- The post carries the motor and air propeller of a model boat above its deck. Heights count from the floats' underside.
- Foot: a fixed hole in a plastic block that spans 25.6 to 34.4 mm. Crush ribs in it suit a 5 mm round post.
- Head: a second block, 10 mm deep, grips the post with teeth 4.75 mm apart and must turn on it by hand. The propeller's axis is 10 mm above this block's top.
- The post must not stand above the upper block, since the motor passes over it.
- The propeller sweeps a radius of 80 mm, and a side swing of its mount can lower it by 0.8 mm. It must clear battery cells, whose tops are at 50.4 mm, by about 5 mm, and pass over the shut switch lever, whose tip is at 54.4 mm.
- Overall height with a blade upright: 250 mm at most.
- Load: 0.05 N of forward thrust at the propeller, and 0.4 N of weight about 20 mm ahead of the post. Splashes.
- 20,000 a year.

Clearance under the propeller settles the length. The axis must be at 50.4 + 80 + 0.8 + 5 = 136 mm, so the post ends at 126 mm, flush with the upper block. From 26 mm, just inside the lower block, that makes 100 mm. Over the shut lever this leaves only 136 - 80 - 0.8 - 54.4 = 0.8 mm, so the post mustn't be pressed in any deeper. With a blade upright the boat then stands 216 mm high.

The holes settle the diameter at 5 mm. Strength doesn't: 0.05 N at about 100 mm above the lower block and 0.4 N at 20 mm make 13 N mm, or 1 MPa.

I use maple dowel, sanded and sawn to length. It is hard enough to crush the plastic ribs instead of being crushed, and smooth enough for the upper block to turn on. Both ends are cut square and left plain.

The model, in OpenSCAD:

```openscad
// Mast: the post, upright. z = 0 is its lower end, 26 mm above the floats' underside.

$fn = 96;

dowel_d = 5;
mast_length = 100;

cylinder(d = dowel_d, h = mast_length);
```
